- Leads the exhaust of an 18 kW diesel from its silencer out through the rear of a closed engine hood.
- All positions run straight back from the bottom of the silencer's outlet. The outlet is a socket of 38 mm bore, 30 mm deep, with its own clamp.
- A steel panel with electrics stands at 457 to 463 mm and has a 130 mm hole. A lagging sleeve of 38 mm bore covers the pipe from 35 to 525 mm.
- The hood's outer skin is at about 583 mm and has a 60 mm hole. No gas may stay under the hood.
- The engine shakes on rubber mounts; the skin does not.
- Hot gas inside, rain and spray outside.
- 30 a year.

Socket, holes and outlet lie on one line, so a straight length of tube is enough and no bend has to be made. The socket's bore sets 38 mm outside.

I saw it to 590 mm. It then fills the 30 mm socket and ends about 7 mm outside the skin, so the gas leaves in the open and the stub hardly sticks out.

Between the 38 mm pipe and the 60 mm hole there are 11 mm all round for the engine's movement. The pipe is fixed only at the silencer and moves with it.

Stainless 304 stands hot gas inside and water outside, where paint would burn off. A wall of 1.5 mm keeps the overhanging pipe light and leaves a 35 mm bore.

The part in build123d (millimetres):

```python
"""Tail pipe. x points to the rear; the bottom of the silencer's outlet lies at x = 805."""

from build123d import *

ENGINE = (640, -190, 690)
TAIL_PIPE, TAIL_PIPE_D, TAIL_PIPE_WALL = (ENGINE[0] + 165, 1395), 38, 1.5


def discs(d, points, mode=Mode.ADD):
    with Locations(*points):
        Circle(d / 2, mode=mode)


def drums(d, points, start, end, plane=Plane.XY, mode=Mode.ADD):
    """Cylinders at these points of a plane, from start to end along its normal."""
    with BuildSketch(plane.offset(min(start, end))) as base:
        discs(d, points)
    extrude(base.sketch, amount=abs(end - start), mode=mode)


def drum(d, start, end, point=(0, 0), plane=Plane.XY, mode=Mode.ADD):
    drums(d, [point], start, end, plane, mode)


def bores(d, points, start, end, plane=Plane.XY):
    drums(d, points, start, end, plane, Mode.SUBTRACT)


with BuildPart() as p:
    drum(TAIL_PIPE_D, *TAIL_PIPE, plane=Plane.YZ)
    bores(TAIL_PIPE_D - 2 * TAIL_PIPE_WALL, [(0, 0)], *TAIL_PIPE, Plane.YZ)

result = p.part
```
